Four inductive sensors ride under a travelling carriage and tell it where to slow down and stop. This part holds them. Measured from the carriage's middle, they stand at −245, −55, 55 and 245 mm along the travel, with their axes level and 72.5 mm below the carriage's flat underside. They look sideways at steel flags from 2 mm away. Each has an M12 × 1 thread that runs from its face to 70 mm behind it, and a lock nut 4 mm thick. The underside offers three M6 threads, 10 mm deep, at −190, 0 and 190 mm, on a line 30 mm from the flags' faces. A fixed deck lies 91 mm below the underside. The bracket carries only the sensors, at up to 2 m/s² in normal stops, among dust; 40 are needed a year.

One bent angle sets all four sensors in line, so only their gaps are left to adjust. It is 4 mm S235 sheet, laser-cut, bent once and zinc-plated.

The leg's back face stands 60 mm from the flags. A sensor then reaches 58 mm ahead of it, leaves the 2 mm gap, and keeps 12 mm of thread behind for the lock nut and for setting. The holes are tapped M12 × 1 straight into the 4 mm leg, which gives four turns, and the nut locks them.

The leg is 86 mm deep: 13.5 mm below the sensors' axes, and still 5 mm clear of the deck. The foot is 45 mm wide and turns toward the flags, over the sensors. Its three 6.6 mm holes lie between the sensors along the length, so a key reaches the screws from below. The length of 520 mm leaves 15 mm beyond the outer axes.

The part in FreeCAD (millimetres):

```python
"""Sensor bracket, drawn upside down: z = 0 is the carriage's underside and +z points down; y = 0 is the leg's back face and +y points to the flags."""

import math

import FreeCAD as App
import Part
from FreeCAD import Vector

X_OVERRUN = 100
X_SLOWING = 190
CLEAR = {4: 4.5, 5: 5.5, 6: 6.6, 8: 9, 10: 11, 12: 13.5, 16: 17.5}
SENSOR_D = 12
FACING = 0.5


def row(pitch, count):
    return [(k - (count - 1) / 2) * pitch for k in range(count)]


def grid(xs, ys):
    return [(x, y) for x in xs for y in ys]


BIG = dict(top=42)
PAD_STOCK = 10
PAD = PAD_STOCK - FACING
BEAM = 100
BEAM_Z = 135
BEAM_TOP = BEAM_Z + BEAM
X_SEAT = BEAM_TOP + PAD
FLAG_Z = 214
CARRIAGE_Z = X_SEAT + BIG["top"]
X_LIMIT_XS = row(X_OVERRUN + 10, 2)
X_SENSOR_XS = [X_LIMIT_XS[0] - X_SLOWING, *X_LIMIT_XS, X_LIMIT_XS[1] + X_SLOWING]  # a slow-down and a limit for each end
SENSOR_BRACKET, SENSOR_BRACKET_SCREWS = (2 * X_SENSOR_XS[-1] + 30, 45, 86, 4), grid(row(190, 3), [30])  # length, foot, leg, thickness
BEND_R = 1.5  # inside radius of bent sheet, in thicknesses


def drill(shape, points, direction, d, depth):
    """Holes into a face. A hole of a thread's own diameter is tapped through."""
    return shape.cut([Part.makeCylinder(d / 2, depth, p, direction) for p in points])


def angle(length, foot, leg, t):
    """Bent sheet along x: the foot lies on z = 0 toward +y, the leg stands at y = 0."""
    x = -length / 2
    inner = BEND_R * t
    outer = inner + t
    mid_in = outer - inner * math.sqrt(0.5)
    mid_out = outer - outer * math.sqrt(0.5)

    def line(a, b):
        return Part.LineSegment(Vector(x, *a), Vector(x, *b)).toShape()

    def arc(a, b, c):
        return Part.Arc(Vector(x, *a), Vector(x, *b), Vector(x, *c)).toShape()

    profile = Part.Wire([
        line((outer, 0), (foot, 0)),
        line((foot, 0), (foot, t)),
        line((foot, t), (outer, t)),
        arc((outer, t), (mid_in, mid_in), (t, outer)),
        line((t, outer), (t, leg)),
        line((t, leg), (0, leg)),
        line((0, leg), (0, outer)),
        arc((0, outer), (mid_out, mid_out), (outer, 0)),
    ])
    return Part.Face(profile).extrude(Vector(length, 0, 0))


def make_sensor_bracket():
    t = SENSOR_BRACKET[3]
    bracket = angle(*SENSOR_BRACKET)
    screws = [Vector(x, y, t) for x, y in SENSOR_BRACKET_SCREWS]
    bracket = drill(bracket, screws, Vector(0, 0, -1), CLEAR[6], t)
    sensors = [Vector(x, 0, z) for x, z in grid(X_SENSOR_XS, [CARRIAGE_Z - FLAG_Z])]
    return drill(bracket, sensors, Vector(0, 1, 0), SENSOR_D, t)


result = make_sensor_bracket()
Part.show(result)
```
